Needed: 240,000 a year, to close the stator slots of a servo motor after winding and keep the wires off the tooth tips.

- Core: 90 mm long, slot mouth 2.2 mm wide.
- Behind the mouth lie the slot liner's two lips, 0.25 mm thick, which reach to the edges of the mouth.
- Width between the liner's walls just behind the lips: 6.48 mm, widening outward.
- The coil presses from behind. Its wires turn round plastic crowns 3.3 mm beyond each end of the core.
- Surface path from wire to core: at least 2.5 mm, for 250 V, wherever the part settles.
- Pushed in from one end along the finished coils; varnished in place.

A flat strip is enough, because the coil holds it against the lips and varnish fixes it. I die-cut it from polyester 0.5 mm thick: stiff enough to push along the slot, thin enough to spare copper room.

The width follows from the surface path. At 6.2 mm the strip laps each lip by (6.2 - 2.2) / 2 = 2.0 mm. With its own 0.5 mm edge and the lip's 0.25 mm, the path is 2.75 mm. The slot leaves 0.28 mm of side play. Pushed fully to one side, the strip still keeps 2.6 mm.

The length is 96.6 mm, which reaches the top of the crowns at both ends, so no wire can drop past the strip as it turns round the tooth. Corners are rounded to 1 mm so that the leading end does not dig into liner or enamel.

CAD program (CadQuery, mm):

```python
"""Slot wedge."""

import cadquery as cq

SHEET_T = 0.5
SHEETS = 180
STACK_L = SHEETS * SHEET_T
LINER_CUFF = 2.4  # past each end of the stack
WEDGE = (6.2, 0.5, 1)  # width, thickness, corner
INSULATOR_BASE = LINER_CUFF + 0.1  # the cuffs stand in it
CROWN = INSULATOR_BASE + 0.8  # over each tooth; it overhangs the liners' ends and keeps them in place
WEDGE_L = STACK_L + 2 * CROWN

wedge = (
    cq.Workplane("XY")
    .rect(WEDGE_L, WEDGE[0])
    .extrude(WEDGE[1])
    .edges("|Z")
    .fillet(WEDGE[2])
)

result = wedge
```
